A cleaning robot's brush roller is driven through two spur stages, which need a case on the flat end wall of the roller's housing. From the roller's axis, forward and up, the 2 mm pin of the middle gear (15.4 mm tip radius) is at (−13.0, 15.5) and the motor's shaft at (−25.0, 29.8); the motor sits on the housing's side of the case, with a 10 mm boss 2 mm high and two M2.5 threads 16 mm apart, square to the line of gears. The roller's gear (13.1 mm tip radius) turns on a pin of the cover and passes an 18.8 mm journal through to the roller, a felt ring inside the housing's end wall rubs on this journal, two 6.4 mm bosses of the housing stand 12.3 mm out at (16.5, 17.0) and (17.5, −9.5) to take the cover's screws, the roller needs up to 0.15 N m, grit must stay out, and 60,000 are built a year.

The case holds the motor and the middle gear's pin at a fixed distance and keeps the grease in. One ABS moulding does both, so this spacing comes from one tool and not from assembly.

It is a shallow tray that opens away from the housing. Its outline is a belt round the gears, motor and screws, with about 1 mm between tooth tips and wall. The floor is 2 mm thick, which just takes the motor's boss; the motor screws go in from the gear side before the gears.

The tray is 12.3 mm deep, level with the housing's two bosses. They pass through 6.55 mm holes in the floor, so the same two screws clamp cover, case and housing. They are both in front, so the case has a third screw boss of its own near the motor.

The journal's hole is 19.4 mm and leaves 0.3 mm all round. This gap doesn't seal: the housing's felt ring behind it keeps the grit out. The pin's hole is 2.04 mm, with a low raised ring that keeps the middle gear off the floor.

The part in build123d (millimetres):

```python
"""Roller gear case.

The origin lies 19.5 below the roller's axis, on the housing's end wall; x points forward, y up and z away from the housing.
"""

import math
from build123d import *

THIN = 2.0
DRAFT = 0.6
COVE = 1.1
BOSS = 6.4
PILOT = 2.3
SIDES = (1, -1)  # the motor's screws, on either side of its shaft
FINE = 0.6
COARSE = 0.9
PINION = 12
OUTPUT = 28
MOTOR_385 = dict(d=27.7, long=37.8, shaft=2.3, flat=0.85, boss=10, screws=16, thread=2.5, pitch=0.45)  # a standard 385 motor
ROLLER_D = 39
ROLLER_Z = ROLLER_D / 2
ROLLER_TRAIN = 130
ROLLER_WHEEL = 50
ROLLER_PINION = 17
CASE_DEEP = 12.3
HOOD_BOSSES = [(16.5, 36.5), (17.5, 10)]
CASE_BOSS = (-4, 55)


def polar(r, angle, centre=(0, 0)):
    return centre[0] + r * math.cos(math.radians(angle)), centre[1] + r * math.sin(math.radians(angle))


def outline(*corners):
    """A polygon; a third number rounds that corner."""
    face = Face(Wire.make_polygon([c[:2] for c in corners]))
    for x, y, r in (c for c in corners if len(c) > 2 and c[2] > 0):
        face = rounded(face, r, (x, y))
    return face


def rounded(face, r, *near):
    return face.fillet_2d(r, [min(face.vertices(), key=lambda v: math.dist((v.X, v.Y), p)) for p in near])


def disc(d, x=0, y=0):
    return Pos(x, y) * Face(Wire.make_circle(d / 2))


def hull(*circles):
    """The belt line round circles (x, y, r), given anticlockwise."""
    pairs = list(zip(circles, circles[1:] + circles[:1]))
    normals = [math.degrees(math.atan2(b[1] - a[1], b[0] - a[0]) - math.acos((a[2] - b[2]) / math.dist(a[:2], b[:2]))) for a, b in pairs]
    edges = []
    for (a, b), before, after in zip(pairs, normals[-1:] + normals, normals):
        edges.append(Edge.make_three_point_arc(*[polar(a[2], before + (after - before) % 360 * f, a) for f in (0, 0.5, 1)]))
        edges.append(Edge.make_line(polar(a[2], after, a), polar(b[2], after, b)))
    return Face(Wire(edges))


def prism(face, z0, z1, draft=DRAFT):
    """The sketch at z0, extruded to z1; it narrows toward z1 by the draft."""
    solid = Solid.extrude(Pos(0, 0, z0) * face, (0, 0, z1 - z0))
    if not draft:
        return solid
    walls = [f for f in solid.faces() if abs(f.normal_at().Z) < 0.5]
    return solid.draft(walls, Plane((0, 0, z0), z_dir=(0, 0, z1 - z0)), draft)


def posts(places, d, z0, z1, draft=DRAFT):
    return [prism(disc(d, *p[:2]), z0, z1, draft) for p in places]


def post(d, z0, z1, place=(0, 0), draft=DRAFT):
    return posts([place], d, z0, z1, draft)[0]


def holes(places, d, z0, z1):
    return posts(places, d, z0, z1, 0)


def rod(d, z0, z1, place=(0, 0)):
    return post(d, z0, z1, place, 0)


def lathe(*corners, start=0, end=360):
    """A profile in radius and height, revolved about z."""
    return Rot(0, 0, start) * Solid.revolve(Plane.XZ * outline(*corners), end - start, Axis.Z)


def pilots(places, mouth, bottom, d=PILOT):
    """Screw holes with a lead-in at their mouth."""
    lead = math.copysign(0.4, bottom - mouth)
    hole = lathe((0, mouth), (d / 2 + 0.3, mouth), (d / 2, mouth + lead), (d / 2, bottom), (0, bottom))
    return [Pos(*p[:2]) * hole for p in places]


def listed(features):
    return [s for f in features for s in (f if isinstance(f, list) else f.solids())]


def edges_at(solid, z):
    return [edge for edge in solid.edges() if all(abs((edge @ t).Z - z) < 1e-4 for t in (0, 0.5, 1))]


def coved(solid, z, r=COVE):
    """Rounds its end at the level z: the floor of a room."""
    return solid.fillet(r, edges_at(solid, z))


def join(*features):
    add(listed(features))


def cut(*features):
    add(listed(features), mode=Mode.SUBTRACT)


ROLLER_AXIS = (0, ROLLER_Z)
ROLLER_CLUSTER = polar(COARSE * (ROLLER_PINION + OUTPUT) / 2, ROLLER_TRAIN, ROLLER_AXIS)
ROLLER_MOTOR = polar(FINE * (PINION + ROLLER_WHEEL) / 2, ROLLER_TRAIN, ROLLER_CLUSTER)
ROLLER_MOTOR_SCREWS = [polar(s * MOTOR_385["screws"] / 2, ROLLER_TRAIN + 90, ROLLER_MOTOR) for s in SIDES]
DOG_CLEAR = 19.4


def case_outline(inset=0):
    circles = [(*ROLLER_AXIS, 16.2), (*HOOD_BOSSES[1], 6.4), (*HOOD_BOSSES[0], 6.4), (*CASE_BOSS, 4.4), (*ROLLER_MOTOR, 15), (*ROLLER_CLUSTER, 18.3)]
    return hull(*[(x, y, r - inset) for x, y, r in circles])


with BuildPart() as case:
    join(prism(case_outline(), 0, CASE_DEEP))
    cut(coved(prism(case_outline(1.9), THIN, CASE_DEEP, -DRAFT), THIN))
    join(post(BOSS, THIN, CASE_DEEP, CASE_BOSS), rod(4.6, THIN, THIN + 0.2, ROLLER_CLUSTER))
    cut(holes(HOOD_BOSSES, BOSS + 0.15, 0, THIN), pilots([CASE_BOSS], CASE_DEEP, 1.5), rod(DOG_CLEAR, 0, THIN, ROLLER_AXIS), rod(2.04, 0, 3, ROLLER_CLUSTER),
        rod(MOTOR_385["boss"] + 0.1, 0, THIN, ROLLER_MOTOR), holes(ROLLER_MOTOR_SCREWS, 2.8, 0, THIN))

result = case.part
```
